The boom of a cymbal arm joins a cast receiver to a cast tilter. Measure from the floor of the receiver's socket, which is 15.875 mm in bore and 22.5 mm deep. The tilter's pivot is at 185.5 mm; its socket, 13.5 mm in bore and 18.5 mm deep, has its floor at 165 mm, and a 3 mm cross pin passes through at 154 mm. A 12.7 mm rod slides in through the receiver, as far as 74.5 mm. The pivot carries 62 N sideways. The boom is in full view among chromed parts, 6,000 are made a year, and the shop cannot swage.

The sliding rod wants a wide bore at one end, and the tilter's socket a thin neck at the other. A 13.5 mm bore all through would leave nothing of a 13.46 mm neck. So the tube starts as 16 mm stock with an 11 mm bore, and only the first 78 mm is opened to 13.5 mm. The neck is turned, with a 13 mm taper up to the barrel, and keeps a 1.2 mm wall.

At the receiver's mouth the load bends the tube with 62 N x 163 mm = 10.1 N m. The section there, 15.9 mm outside and 13.5 mm inside, sees about 53 MPa; S355 yields at 355.

The receiver end is knurled to 0.03 mm over the socket and pressed in. The neck is 0.04 mm under its socket, so it can be turned until the pin's holes meet. The tube is polished and chromed.

The model, in FreeCAD:

```python
"""Tube."""

import FreeCAD as App
import Part
from FreeCAD import Vector
from math import radians, tan

MOUTH_X = 50
RECEIVER_L = 46
TUBE_L, TUBE_D, TAPER_L, NECK_L = 165, 16, 13, 18.5
TUBE_BORE, NECK_BORE, PRESS = 11, 13.5, 0.03
SOCKET_BORE, SOCKET_DEPTH, SLIDE_BORE, SLIDE_DEPTH = 15.875, 22.5, 13.5, 78  # 5/8 in socket
NECK_PLAY = 0.04  # the neck slips in and turns until the pin's holes meet
TUBE_X = MOUTH_X + RECEIVER_L - SOCKET_DEPTH
TILTER_X = 259
NECK_PIN_X = -31.5
NECK_PIN_D = 3


def tube_outline():
    """Place along the tube and radius: spigot, barrel, taper and neck. The spigot is knurled and drawn plain"""
    spigot, neck, x = (SOCKET_BORE + PRESS) / 2, (NECK_BORE - NECK_PLAY) / 2, TUBE_L - NECK_L
    return [(0, spigot - 0.3), (0.8, spigot), (SOCKET_DEPTH, spigot), (SOCKET_DEPTH + 0.5, TUBE_D / 2),
            (x - TAPER_L, TUBE_D / 2), (x, neck), (TUBE_L - 0.6, neck), (TUBE_L, neck - 0.2)]


def tube_bore():
    """The bore from the neck back to the spigot; the slide's wider bore ends in its drill point."""
    point = (SLIDE_BORE - TUBE_BORE) / 2 / tan(radians(59))
    return [(TUBE_L, TUBE_BORE / 2), (SLIDE_DEPTH + point, TUBE_BORE / 2),
            (SLIDE_DEPTH, SLIDE_BORE / 2), (0, SLIDE_BORE / 2)]


points = [Vector(x, 0, r) for x, r in [*tube_outline(), *tube_bore()]]
profile = Part.Face(Part.makePolygon([*points, points[0]]))
tube = profile.revolve(Vector(0, 0, 0), Vector(1, 0, 0), 360)

neck_pin = Part.makeCylinder(
    NECK_PIN_D / 2,
    2 * TUBE_D,
    Vector(TILTER_X + NECK_PIN_X - TUBE_X, -TUBE_D, 0),
    Vector(0, 1, 0),
)

result = tube.cut(neck_pin)
Part.show(result)
```
